A syringe pump must pull plungers as well as push them. This is the rear one of two jaws that close on the plunger's thumb rest, 9 to 50 mm across, and hold it against a push face 6 mm wide. An M8 right-handed screw across the pusher moves the jaw.

Measure from that screw's axis and the pusher's middle. The pusher's front is 11 mm ahead of the axis and the push face 14 mm. The jaw slides in a slot 17 mm high, centred on the axis, its floor 6.5 mm behind it. The slot widens to 22 mm between 4 and 8 mm ahead of the axis. The pusher's top is 15.5 mm up.

The jaw's front is also the pump's forward end stop, 19 mm ahead of the axis, and takes 370 N in a stall. Its outer end may stand at most 46 mm from the middle. Withdrawing pulls on each jaw with up to 75 N. We need 400 a year.

Closing the jaw should also pull the thumb rest back against the push face, so the gripping side is a wedge at 40°, ending in a 1 mm lip. At 75 N of pull the wedge pushes the jaw outward with 75 / tan 40° = 89 N. An M8 thread 15 mm long holds that easily, and its friction keeps the setting.

Behind the wedge the jaw steps back 3.4 mm. That clears the push face's half width of 3 mm, except at its front edges, where the radius at the wedge's root leaves 2.98 mm. So the lips stop 0.04 mm apart, which does no harm: a 9 mm thumb rest keeps them at least 3 mm apart. The jaw is 18.5 mm wide, so with its outer end at 46 mm the lip stands 27.5 mm out, and the pair opens to 55 mm.

The T has 0.1 mm of play in the slot's height and in its thickness. Twelve small notches, 2 mm apart, roughen the lip. As end stop, the jaw backs onto the pusher's front above and below the slot.

It is milled from 6061 and anodised. The inside corner at the wedge's root has a 5.5 mm radius that a cutter can run through.

The part in build123d (millimetres):

```python
"""Back jaw. x points forward, y outward from the lip and z up; the screw's axis lies at x = 4, z = 40."""

from math import radians, tan
from build123d import *

Y = Vector(0, 1, 0)


def pattern(us, vs):
    return [(u, v) for u in us for v in vs]


PUSHER_L = 30
PUSHER_TOP = 55.5
FACE = PUSHER_L / 2
JAW_X, JAW_Z = 4, 40
SLOT_H, SLOT_FLOOR, TEE_H, TEE_BACK, TEE_FRONT, SLIDE_PLAY = 17, -2.5, 22, 8, 12, 0.1
JAW_W = 18.5
JAW_T = 8
JAW_LIP = 1
JAW_WEDGE = 40
ANVIL_NOSE = 3  # the push face stands this far ahead of the pusher's front
JAW_HEEL = (JAW_T - ANVIL_NOSE - JAW_LIP) * tan(radians(JAW_WEDGE))
JAW_BEVEL, SERRATION, SERRATIONS = 1, 0.4, [JAW_Z + 2 * k for k in range(-4, 8)]
JAW_SCREW_D = 8
LOW, LEFT = (Align.CENTER, Align.CENTER, Align.MIN), (Align.MIN, Align.CENTER)
CUT = Mode.SUBTRACT


def bore(points, into, d, depth):
    with Locations(*[Plane(p, z_dir=into) for p in points]):
        Cylinder(d / 2, depth, align=LOW, mode=CUT)


def rounded(corners):
    """A sketch through corners (u, v, radius)."""
    with BuildSketch() as sketch:
        Polygon(*[c[:2] for c in corners], align=None)
        for u, v, r in corners:
            if r:
                fillet(sketch.vertices().sort_by_distance((u, v, 0))[0], r)
    return sketch.sketch


def jaw_corners(side):
    """Plan of a jaw: its wedge draws the thumb flange against the push face."""
    back, out = SLOT_FLOOR + 0.5, FACE + JAW_T
    corners = [(back, JAW_HEEL, 0), (FACE + ANVIL_NOSE, JAW_HEEL, 5.5), (out - JAW_LIP, 0, 0), (out, 0, 0), (out, JAW_W, 0), (back, JAW_W, 0)]
    return [(x, side * y, r) for x, y, r in corners][::side]


side = 1

play = SLIDE_PLAY / 2
with BuildPart() as jaw:
    with BuildSketch(Plane.XZ):
        with Locations((SLOT_FLOOR, JAW_Z)):
            Rectangle(FACE - SLOT_FLOOR + 1, SLOT_H - SLIDE_PLAY, align=LEFT)
        with Locations((TEE_BACK + play, JAW_Z)):
            Rectangle(TEE_FRONT - TEE_BACK - SLIDE_PLAY, TEE_H - 0.5, align=LEFT)
        with Locations((FACE + play, JAW_Z - TEE_H / 2 + 0.25)):
            Rectangle(JAW_T, PUSHER_TOP - JAW_Z + TEE_H / 2 - 0.25, align=Align.MIN)
    extrude(amount=JAW_W, both=True)
    with BuildSketch():
        add(rounded(jaw_corners(side)))
    extrude(amount=PUSHER_TOP, mode=Mode.INTERSECT)
    chamfer(jaw.edges().group_by(Axis.Z)[-1].sort_by(Axis.X)[-1], JAW_BEVEL)
    with BuildSketch(Plane.YZ.offset(FACE)):
        with Locations(*pattern((0,), SERRATIONS)):
            RegularPolygon(SERRATION, 4)
    extrude(amount=JAW_T, mode=CUT)
    bore([(JAW_X, 0, JAW_Z)], Y * side, JAW_SCREW_D, JAW_W)

result = jaw.part
```
